This plate closes a sheet-metal neck on a patrol robot's roof and carries the turning camera head.

- Datum: the head's pan axis, x forward.
- The neck's walls are 1.9 mm aluminium sheet, joined to the plate for good. Their outside is an octagon with corners at (134, ±52), (57, ±124), (−51, ±124) and (−127, ±52).
- The head stands on a foot 190 mm across, over a soft gasket. It is held by four M5 screws from above, 88 mm from the axis at 45 degrees. Round each screw the foot has a stop, 9 mm across, that stands on the plate and keeps the gasket 2 mm thick.
- A motor hangs from the head and reaches 5 mm below the plate's top. Its farthest corner passes 72 mm from the axis, and it comes in from above.
- Load: a 3.5 kg head, and someone pulling on it with 200 N, 216 mm above the plate.
- Indoors, dripping water. 60 a year.

The pull sets the screws: 200 N × 0.216 m = 43 N m. In the worst direction one screw holds it against the stop round the opposite screw, 88 + 88 = 176 mm away, with about 245 N.

I tap the M5 threads straight into the plate. At 6.35 mm they have about eight turns, where 3 mm sheet would give fewer than four. No nuts have to be held inside the neck.

The plate is laser-cut from 5052-H32, which welds to the walls, then tapped, and painted with them. Its outline is the octagon of the walls, with corners rounded to follow their bends.

The opening is 146 mm across, so the motor's corner passes with 1 mm to spare, and the gasket still has flat metal under it out to the foot's edge. Between opening and threads 12.5 mm of plate remain.

The model, in FreeCAD:

```python
"""Neck top. Its underside is z = 0, and the origin lies 41 mm behind the pan axis."""

from math import cos, radians, sin
import FreeCAD as App
import Part
from FreeCAD import Vector

SHEET = 1.9
HEAVY = 6.35
BEND_R = 2
NECK = [(175, 52), (98, 124), (-10, 124), (-86, 52)]
PAN_X = 41
BASE_SCREW_R = 88
NECK_WAY_D = 146


def circle_of(pcd, count=4, start=45):
    return [(pcd / 2 * cos(radians(start + k * 360 / count)), pcd / 2 * sin(radians(start + k * 360 / count))) for k in range(count)]


def both_ways(half):
    """A closed outline from its half on +y."""
    return half + [(x, -y) for x, y in reversed(half) if y]


BASE_SCREWS = circle_of(2 * BASE_SCREW_R)


def pad(points, depth, radius):
    """An outline on z = 0, extruded upwards, with its corners rounded."""
    corners = [Vector(x, y, 0) for x, y in points]
    solid = Part.Face(Part.makePolygon(corners + corners[:1])).extrude(Vector(0, 0, depth))
    upright = [e for e in solid.Edges if e.BoundBox.ZLength > depth / 2]
    return solid.makeFillet(radius, upright)


def pierce(plate, points, d, thickness):
    """Holes through a plate that lies on z = 0."""
    return plate.cut([Part.makeCylinder(d / 2, thickness, Vector(x, y, 0)) for x, y in points])


top = pad(both_ways(NECK), HEAVY, radius=BEND_R + SHEET)
top = pierce(top, [(PAN_X, 0)], NECK_WAY_D, HEAVY)
top = pierce(top, [(PAN_X + x, y) for x, y in BASE_SCREWS], 5, HEAVY)  # M5

result = top
Part.show(result)
```
